When the two handles of a pruner close, this piece softens the stop.

- It sits under the fixed handle's body, a cylinder of 14.8 mm radius. Datum: that cylinder's axis, x forward, with x = 0 at the mounting hole.
- The hole is radial, 6.5 mm across, through a wall 8.1 mm thick into a hollow.
- The moving handle carries a round collar of about 15.3 mm radius. At the stop its surface lies 23.5 mm below the datum at x = 0, and drops 15.4° toward the rear. It covers x = −11 to +13.
- A hard squeeze can press with up to 2 kN. A metal stop takes over after about 5.5 mm of squash.
- It must go in by hand, without tools, and stay in.
- Rain, sap and sun; 12,000 a year.

The stop has to give by several millimetres and recover, outdoors. That asks for rubber, and EPDM stands sun and rain. It is compression-moulded in one piece with its fastening.

The block is about 14 mm wide, with a saddle of 14.8 mm radius that beds on the handle's body. Its lower face slopes by 15.4°, so the collar lands flat instead of on one edge. That leaves 7 to 11.4 mm of rubber below the saddle, more than the 5.5 mm squash.

The stem fills the 6.5 mm hole. Behind the wall it swells to a 7.5 mm barb, then tapers to 4.9 mm so that it starts easily. The barb's shoulder lies 8.4 mm from the saddle, just past the 8.1 mm wall. The barb stands out only 0.5 mm a side, so a push by hand gets it through the hole. The mould parts through the stem, so the barb is no undercut.

The model, in CadQuery:

```python
"""Bumper. Origin on the fixed handle's axis."""

from math import radians, tan
import cadquery as cq

BARREL = [  # x, bottom, widest line, top, half width, fullness
    (-73, 9.5, 24.3, 39, 14.8, 2), (-50, 9.5, 24.3, 39.5, 14.8, 2.1), (-28, 8, 22, 39, 14.3, 2.6),
    (-5, 5, 19, 37, 14, 2.9), (18, -2, 14, 35, 14, 2.9), (40, -10, 7, 31, 14.5, 2.7),
    (62, -14.8, 1, 23.5, 15.3, 2.2), (85, -15.7, 0, 17.5, 15.5, 2), (100, -15.5, 0, 15.8, 15.5, 2), (107, -15.4, 0, 15.4, 15.4, 2)]
BUMPER_STEM = 6.5
BUMPER_BARB = -6.4

half, y, draft = 7, -14, -2

# prism along Z, `half` to each side at height y, that widens upward by the draft
prism = (
    cq.Workplane("XY")
    .polyline([(-9.5, -10), (-9.5, -26.2), (6.5, -21.8), (11, -10)]).close()
    .extrude(2 * half, both=True)
)
prism = prism.edges("|Z").edges(cq.selectors.NearestToPointSelector((-9.5, -26.2, 0))).fillet(1)
prism = prism.edges("|Z").edges(cq.selectors.NearestToPointSelector((6.5, -21.8, 0))).fillet(4)

sides = (
    cq.Workplane("ZY")
    .polyline([(side * (half - (h - y) * tan(radians(draft))), h)
               for side, h in ((1, -40), (1, 80), (-1, 80), (-1, -40))]).close()
    .extrude(200, both=True)
)
barrel = cq.Workplane("YZ").circle(BARREL[0][4]).extrude(20, both=True)

r = BUMPER_STEM / 2
stem = (  # barbed stem
    cq.Workplane("XY")
    .polyline([(0, -16), (r, -16), (r - 0.15, BUMPER_BARB), (r + 0.5, BUMPER_BARB), (r - 0.8, -3), (0, -3)]).close()
    .revolve(360, (0, 0, 0), (0, 1, 0))
)

bumper = prism.intersect(sides).cut(barrel).union(stem)

result = bumper
```
